Inside the plastic cover of a towed vehicle, each lifting handle needs something to pull against. Without it the handle's screws would tear through the plastic.
- Two M8 socket screws, with 13 mm heads, pass up through it into the handle, 136 mm apart.
- Midway between them, and 22 mm to one side of their line, a fixed 12 mm sleeve passes through it. The sleeve stands on a steel post below; on top, outside the cover, a 24 mm washer holds everything down.
- The cover takes this part along as it grows and shrinks, up to 7 mm each way, parallel to the line of the screws. It slides on the post's flat head.
- Handle load: 550 N upward.
- Sea water.
- 48 a year.

The plate has to spread the pull of two screws and hand it to one washer, while the sleeve stays free. It is flat, so it is laser cut from 5 mm 316 and tumbled to take the edges off.

It measures 170 x 44 mm. Two 9 mm holes take the screws. The sleeve runs in a slot 13 mm wide and 27 long, which gives the 7 mm each way and half a millimetre more. The outline is set 11 mm off the screws' line, so that both the slot and the screw heads lie within it.

The slot is the weak place, with 31 mm of width left. Half the load at 68 mm gives 275 × 68 = 18.7 N m on 31 × 5² / 6 = 129 mm³, or 145 MPa. Annealed 316 yields at about 205, so 5 mm is enough.

The model, in CadQuery:

```python
"""Handle plate."""

import math
import cadquery as cq

COVER_GROWTH = 0.005
HANDLE_XS = (388, 1352)
HANDLE_SPAN = 136
HANDLE_BOLT = 22
BACKING_L = 170
BACKING_W = 44
BACKING_T = 5
COVER_SLOT_W = 13
CLEAR = {3: 3.4, 5: 5.5, 6: 6.6, 8: 9, 10: 11, 12: 13.5}


def growth(x):
    """How far the covers move each way at x."""
    return math.ceil(COVER_GROWTH * x)


plate = (
    cq.Workplane("XY", origin=(0, HANDLE_BOLT / 2, 0))
    .rect(BACKING_L, BACKING_W)
    .extrude(BACKING_T)
    .edges("|Z")
    .fillet(8)
    .faces(">Z")
    .workplane(origin=(0, 0, BACKING_T))
    .pushPoints([(-HANDLE_SPAN / 2, 0), (HANDLE_SPAN / 2, 0)])
    .hole(CLEAR[8])
    .pushPoints([(0, HANDLE_BOLT)])
    .slot2D(2 * growth(HANDLE_XS[1]) + COVER_SLOT_W, COVER_SLOT_W)
    .cutThruAll()
)

result = plate
```
